Keep hair and fluff out of a pleated paper filter, so that the user can wipe it clean instead of picking at the folds.

The pleats sit in an ABS frame with an opening of 120.2 x 37.6 mm. Round it is a flat flange, centred on the opening and 42.8 mm high. It is 125.6 mm wide at the bottom and 126.5 mm at the top, because the bin around it tapers. In front of the flange, guide ribs in the bin leave 0.3 mm. The frame is pulled out upward past these ribs for cleaning.

Air passes at 3 l/s, with household dust, and the fan can spare hardly any pressure. The piece may get damp and is tapped or brushed clean every week or so. One per robot, 100,000 a year.

The screen should catch hair and fluff but let fine dust through to the paper, so it is a polyester mesh with 0.2 mm openings. Over the 45 cm2 opening the air arrives at only 0.7 m/s, so it costs little suction. Polyester also stands damp and brushing.

The mesh is 0.3 mm thick, all the room in front of the flange. A moulded grid would be too thick there and much too coarse. But even the mesh leaves nothing for the glue under it or for play as the filter slides past the guide ribs, and the frame cannot back away, because its rear rests on ribs too. So the bin's designer is asked to move the guide ribs 0.2 mm forward, to 0.5 mm from the flange, which leaves 0.2 mm for glue and play together.

It covers the flange to within 0.2 mm of its edge. That leaves a band of about 2.4 mm or more all round the opening for bonding, and no loose border for the ribs to catch when the filter is pulled out. Its sides taper with the flange, from 126.1 mm at the top to 125.2 mm at the bottom. It is cut from the roll with a steel-rule die.

The model, in CadQuery:

```python
"""Filter screen. y is the height over the floor, the middle of the frame's opening is at x = 0, y = 39.8, and the face at z = 0 lies on the flange."""

import math
import cadquery as cq

DRAFT = 0.6
LEAN = math.tan(math.radians(DRAFT))
WALL = 2
THIN = 1.6  # wall of the small mouldings
BELLY_Z = 12
FLOOR_Z = BELLY_Z + WALL
BIN_X = 65.7
BIN_Z = FLOOR_Z + WALL
BIN_TOP = 67
COVER_Z = 69
COVER_LIP = 7
MESH_THICK = 0.3


def symmetric(*points):
    """An outline from the corners of its right half."""
    return [*points, *[(-x, y) for x, y in points[::-1]]]


FILTER_TOP = COVER_Z - COVER_LIP


def filter_outline(inward):
    """The section of the bin under the cover's rib, less a margin."""
    low, high = BIN_Z + THIN + inward, FILTER_TOP - inward
    return symmetric(*[(BIN_X - THIN - (BIN_TOP - z) * LEAN - inward, z) for z in (low, high)])


# polyester mesh with 0.2 mm openings, which keeps hair and fluff out of the pleats
screen = cq.Workplane("XY").polyline(filter_outline(1)).close().extrude(MESH_THICK)

result = screen
```
